An elbow plug's copper probe carries a plastic arc-quenching tip, 12.7 mm across and 50 long, and this part is the backbone that ties the two together. Take the copper's end face as zero. On one side the copper has a bore 6.5 mm across and 20.5 deep, crossed 13 mm down by a spring pin of 2 mm nominal size. On the other side the tip's plastic will be moulded round the part and must close over its end. A clumsy entry into the bushing can push the tip sideways with 100 N at its far end. Nothing here may conduct, since the arc burns alongside. 50,000 a year are wanted.

A sideways 100 N at 50 mm puts 5 N·m into the section at the copper's face. In a 6.35 mm rod that is 5,000/25 = 200 MPa, about three times what a plain plastic bears but within reach of pultruded glass-epoxy, whose fibres run lengthwise. It doesn't conduct either.

The diameter is a stock size that slides into the 6.5 mm bore and leaves a thin gap for adhesive, so the rod is simply sawn to 67 mm: 20 inside the copper and 47 in the tip. That leaves 3 mm of plastic over the end.

Two 2.5 mm cross holes sit 7 mm from either end. One clears the spring pin, so the pin doesn't wedge the fibres apart. The other fills with plastic during moulding and keys the tip. Equal distances make the part the same both ways round.

The part in build123d (millimetres):

```python
"""Follower core."""

from build123d import *

WALL = 3
STEM_D = 6.35
STEM_DEPTH = 20
FOLLOWER_L = 50
STEM_HOLE_D, PIN_FROM_END = 2.5, 7  # clears the pin at its free size, so that the fibres aren't wedged
STEM_TOP = FOLLOWER_L - WALL
STEM_HOLES = (PIN_FROM_END - STEM_DEPTH, STEM_TOP - PIN_FROM_END)

with BuildPart() as stem:
    with BuildSketch(Plane.XY.offset(-STEM_DEPTH)):
        Circle(STEM_D / 2)
    extrude(amount=STEM_DEPTH + STEM_TOP)
    with Locations(Plane.YZ), Locations([(0, z) for z in STEM_HOLES]):  # one takes the pin, one keys the follower
        Hole(STEM_HOLE_D / 2)

result = stem.part
```
